All supplies of an industrial robot enter at the rear of its iron base. This part closes the opening there and carries the connectors.

Measured from the floor and the middle plane:
- the milled face is 182 mm high and at least 286 mm wide; its opening is 244 x 132 mm, with the lower edge 26 mm up;
- a rubber gasket lies between.

It carries:
- two sockets: insert 34 x 85 mm, flange 43 x 113, locking pins 52 wide overall, four M4 screws on 32 x 103;
- a battery holder: body 78 x 78 mm, flange 86 x 104, four M4 screws on 56 x 92, and two more for its lid, 92 apart on the centre line;
- an M16 air union with 19 mm flats.

Plugs are pulled by hand. The enclosure is IP54, in coolant mist. The connectors must be replaceable from outside. We need 1,500 a year.

Everything here is a hole in a flat face, so I cut it from sheet by laser and tap it in a jig. The sheet is S235, 4 mm thick. That gives an M4 thread 5.7 pitches, so all fourteen M4 screws go in from outside and need no nuts behind.

The outline is 282 x 172 mm. It covers the opening by 19 to 20 mm all round, which leaves a land for the gasket, and it stays 6 mm off the floor. Six M6 screws, three along the top and three along the bottom, press it down.

The sockets stand side by side at a pitch of 60 mm, which leaves 8 mm between their locking pins. Their cut-outs are 35 x 86 mm, half a millimetre clear of the insert on each side. The battery holder takes the other half, in a 79 mm square, and the air union sits low between them in a 16.4 mm hole. The union alone is held by a nut behind the plate; to change it, the six M6 screws come out first, also from outside, and the plate is drawn forward. The plate is tumbled and painted against the mist.

The part in CadQuery (millimetres):

```python
"""Connector plate, drawn lying on its outer face (z = 0): x runs from the middle plane, y up from the floor."""

import cadquery as cq


def grid(us, vs):
    return [(u, v) for u in us for v in vs]


CONNECTOR_THICK = 4
CONNECTOR_SCREWS = grid((-131, 0, 131), (15, 169))
POWER_SOCKET, SIGNAL_SOCKET, AIR_INLET, BATTERY_AT = (88, 90), (28, 90), (-12, 45), (-72, 100)
SOCKET_HOLES, BATTERY_HOLES, HOLDER_HOLES = grid((-16, 16), (-51.5, 51.5)), grid([0], (-46, 46)), grid((-28, 28), (-46, 46))
SOCKET_SCREWS = [(y + u, z + v) for y, z in (POWER_SOCKET, SIGNAL_SOCKET) for u, v in SOCKET_HOLES]
HOLDER_SCREWS = [(BATTERY_AT[0] + u, BATTERY_AT[1] + v) for u, v in HOLDER_HOLES]
BATTERY_SCREWS = [(BATTERY_AT[0] + u, BATTERY_AT[1] + v) for u, v in BATTERY_HOLES]

socket_windows = (
    cq.Workplane("XY")
    .pushPoints([POWER_SOCKET, SIGNAL_SOCKET])
    .rect(35, 86)
    .extrude(CONNECTOR_THICK)
    .edges("|Z")
    .fillet(3)
)
battery_window = (
    cq.Workplane("XY")
    .center(*BATTERY_AT)
    .rect(79, 79)
    .extrude(CONNECTOR_THICK)
    .edges("|Z")
    .fillet(10)
)

plate = (
    cq.Workplane("XY")
    .center(0, 92)
    .rect(282, 172)
    .extrude(CONNECTOR_THICK)
    .edges("|Z")
    .fillet(6)
    .cut(socket_windows)
    .cut(battery_window)
)

# holes are (points, diameter)
for points, diameter in (
    (CONNECTOR_SCREWS, 6.6),
    ([AIR_INLET], 16.4),
    (SOCKET_SCREWS + HOLDER_SCREWS + BATTERY_SCREWS, 4),
):
    holes = cq.Workplane("XY").pushPoints(points).circle(diameter / 2).extrude(CONNECTOR_THICK)
    plate = plate.cut(holes)

result = plate
```
